- Function: holds a saw blade's rear guard and turns it about the blade's axis when a link pulls.
- Angles are taken anticlockwise from a line that points rearward along the saw's head, seen from the motor side, with the saw head raised.
- It turns on a 50 mm hub, between a circlip and a neighbouring plate that leave 2.35 mm.
- The guard is held by two M4 screws at radius 124, at 321 and 341 degrees. It weighs under 50 g.
- The link's M5 pin stands at radius 85, 312 degrees, and pulls with up to 50 N.
- With the head down, work passes 29.5 mm from the axis, in the direction that lies at 234 degrees on this part.
- Sawdust; no lubrication.
- 4,000 a year; a press tool would not pay back.

The 2.35 mm of axial room calls for a flat plate, so I laser-cut it from 2 mm S355 and leave 0.35 mm of play. It is tumbled to take off the burrs and blackened.

A ring with a 50.4 mm bore runs on the hub. Its outside radius is 30.8 mm, which would touch the passing work, so a flat at 234 degrees cuts it back to 29 mm (HEADROOM in the program). That still leaves 3.8 mm of ring there. The bore has 0.2 mm of play to each side of the hub, which can let the flat down to 29.2 mm, still 0.3 mm clear of the work. A flat at 29.4 mm could come down to 29.6 mm, 0.1 mm into the work.

A tapering web spreads from the ring to the two guard screws and ends in a 22 mm wide strip around their 4.3 mm holes. The link's arm is 15 mm wide with a 5.3 mm hole. Even without the web beside it, 50 N on 55 mm of free arm gives 2,750 / 75 = 37 MPa.

All holes and edges come from the same cut, so nothing needs drilling.

The model, in CadQuery:

```python
"""Rear carrier."""

from math import atan2, cos, degrees, dist, radians, sin
import cadquery as cq

HEADROOM = 29  # the work passes at 29.5, and the bore's play can take 0.2 of the gap
GUARD_SCREW_R = 124
REAR_GUARD_SCREWS = (321, 341)  # in degrees
REAR_CRANK = (85, 312)


def polar(r, angle):
    return r * cos(radians(angle)), r * sin(radians(angle))


def bar(width, a, b):
    """A strip with round ends through the points."""
    return (
        cq.Workplane("XY")
        .center((a[0] + b[0]) / 2, (a[1] + b[1]) / 2)
        .slot2D(dist(a, b) + width, width, degrees(atan2(b[1] - a[1], b[0] - a[0])))
        .extrude(REAR_CARRIER_T)
    )


HUB_D = 50
REAR_CARRIER_T = 2

first, last = REAR_GUARD_SCREWS
a, b = [polar(GUARD_SCREW_R, angle) for angle in REAR_GUARD_SCREWS]
crank = polar(*REAR_CRANK)

# A ring on the hub with an arm to the guard. It has a flat at the angle that is lowest when the head is down.
low = 234
flat = (
    cq.Workplane("XY")
    .box(40 - HEADROOM, 24, REAR_CARRIER_T, centered=(False, True, False))
    .translate((HEADROOM, 0, 0))
    .rotate((0, 0, 0), (0, 0, 1), low)
)
web = (
    cq.Workplane("XY")
    .polyline([
        polar(30, first - 30),
        polar(GUARD_SCREW_R - 2, first - 4),
        polar(GUARD_SCREW_R - 2, last + 4),
        polar(30, last + 30),
    ])
    .close()
    .extrude(REAR_CARRIER_T)
)
holes = (
    cq.Workplane("XY")
    .circle((HUB_D + 0.4) / 2)
    .extrude(REAR_CARRIER_T)
    .pushPoints([a, b])
    .circle(4.3 / 2)
    .extrude(REAR_CARRIER_T)
    .pushPoints([crank])
    .circle(5.3 / 2)
    .extrude(REAR_CARRIER_T)
)

result = (
    cq.Workplane("XY")
    .circle(61.6 / 2)
    .extrude(REAR_CARRIER_T)
    .cut(flat)
    .union(bar(22, a, b))
    .union(web)
    .union(bar(15, (0, 0), crank))
    .cut(holes)
)
```
